A camera is screwed to the outside of a drone's plastic canopy, and its lead enters through the canopy's wall. Something between the two must keep out spray and wash water.

- The camera's flat back is 78 x 26 mm with fully rounded ends, and a hump stands out above its upper edge.
- Two M3 screws pull it on from inside, 22 mm to either side of its centre, through 3.4 mm holes.
- The lead is 3 mm thick and passes through an 8 mm hole at the centre.
- The canopy is only 2 mm thick there and flat; it must not be bent by the squeeze.
- The seal should not show beyond the camera's edge.
- It meets fertiliser, pesticide and sunlight, and the camera comes off now and then.
- 120 a year.

One flat sheet seals the lead's hole and both screw holes together, so I don't need a separate ring for each. EPDM stands weather and water-based sprays. The laser cuts it from 1.5 mm sheet of soft closed-cell EPDM sponge, which needs no die at 120 a year.

The outline is 76 x 24 mm, at least 1 mm inside the camera's edge, so the sponge stays hidden: its cells take up the squeeze and it hardly spreads. Solid rubber keeps its volume, and would bulge by about 1.8 mm and show. The holes repeat those of the canopy: 3.4 mm for the screws, 8 mm for the lead.

Squeezed to 1.2 mm, the sheet gives up a fifth of its thickness. That closes small unevenness. It must be sponge: solid EPDM of 60 Shore A would take about 0.7 MPa, or 1.1 kN over the sheet's 1,630 mm2, which would dish the 2 mm canopy and leave the lead's hole unsealed. Soft sponge takes at most 0.035 MPa, or 57 N, under 30 N a screw. The canopy then bows by less than 0.2 mm between the screws, and the sponge round the lead's hole stays squeezed by at least 0.1 mm. Turn the screws only until the sheet is down to 1.2 mm; their locking patches hold them there.

CAD program (FreeCAD, mm):

```python
"""Camera gasket."""

import FreeCAD as App
import Part
from FreeCAD import Vector

CLEAR = {3: 3.4, 4: 4.5, 5: 5.5, 6: 6.6}  # clearance holes
CAMERA = (78, 26, 22)
CAMERA_SCREWS = 44
CAMERA_WAY = 8
SOFT_T = 1.5


def hole(shape, d, start, end, spots=((0, 0),)):
    return shape.cut([Part.makeCylinder(d / 2, end - start, Vector(x, y, start)) for x, y in spots])


def slot(w, h, start, end):
    r = h / 2
    x = w / 2 - r
    outline = Part.Wire([
        Part.LineSegment(Vector(-x, -r, start), Vector(x, -r, start)).toShape(),
        Part.Arc(Vector(x, -r, start), Vector(x + r, 0, start), Vector(x, r, start)).toShape(),
        Part.LineSegment(Vector(x, r, start), Vector(-x, r, start)).toShape(),
        Part.Arc(Vector(-x, r, start), Vector(-x - r, 0, start), Vector(-x, -r, start)).toShape(),
    ])
    return Part.Face(outline).extrude(Vector(0, 0, end - start))


def pair(pitch, y=0):
    return [(-pitch / 2, y), (pitch / 2, y)]


gasket = slot(CAMERA[0] - 2, CAMERA[1] - 2, 0, SOFT_T)
gasket = hole(gasket, CLEAR[3], 0, SOFT_T, pair(CAMERA_SCREWS))
gasket = hole(gasket, CAMERA_WAY, 0, SOFT_T)

result = gasket
Part.show(result)
```
